Twelve ready-wound coils of a servo motor are pushed onto the stator's teeth from outside, and a separate yoke ring then closes round them; this is the sheet from which the toothed inner core is stacked, 45 mm high. From the shaft axis, the rotor's surface is at 40 mm, the coil formers lie between 42.6 and 52.9 mm, and the yoke has flats at 53 mm with pockets 10.06 mm wide whose floors are at 54.48 mm. Each tooth carries about 0.68 mWb, reversing at up to 250 Hz. Our dies free one piece a stroke, and the core must stay in one piece while it is handled. The yearly need is 1.8 million sheets.

Coils that come from outside need teeth with parallel sides and no head at the outer end. The sheet is therefore a twelve-pointed star, stamped from 0.5 mm M400-50A to keep eddy losses down; 90 make the stack.

Teeth 10 mm wide fit the yoke's pockets with 0.03 mm a side and work at 0.68 mWb/(10 × 45 mm²) = 1.5 T. They end at 54.5 mm, 0.02 mm beyond the pocket floors, so the yoke grips every tooth and leaves no air gap in the flux path.

The bore is 81 mm, 0.5 mm off the rotor. At their inner ends the teeth widen to a twelve-sided ring with flats at 42.5 mm, where the coil formers stop. Between teeth this ring is cut back to bridges 0.7 mm thick and 3 mm long. They hold the star together and saturate, so each leaks only about 2 T × 0.7 × 45 mm² = 0.06 mWb.

The part in CadQuery (millimetres):

```python
"""Tooth lamination."""

import math

import cadquery as cq

SHEET = 0.5
SLOTS = 12
STATOR_BORE = 81
TOOTH_W = 10
TOOTH_ROOT = 42.5
TOOTH_END = 54.5
BRIDGE_T, BRIDGE_W = 0.7, 3
TOOTH_ANGLES = [360 / SLOTS * (k + 0.5) for k in range(SLOTS)]

lamination = (
    cq.Workplane("XY")
    .polygon(SLOTS, 2 * TOOTH_ROOT / math.cos(math.pi / SLOTS))
    .circle(STATOR_BORE / 2)
    .extrude(SHEET)
    .polarArray((TOOTH_ROOT + TOOTH_END) / 2, TOOTH_ANGLES[0], 360, SLOTS)
    .rect(TOOTH_END - TOOTH_ROOT, TOOTH_W)
    .extrude(SHEET)
    .polarArray(STATOR_BORE / 2 + BRIDGE_T + 5 / 2, 0, 360, SLOTS)
    .rect(5, BRIDGE_W)
    .cutThruAll()
)

result = lamination
```
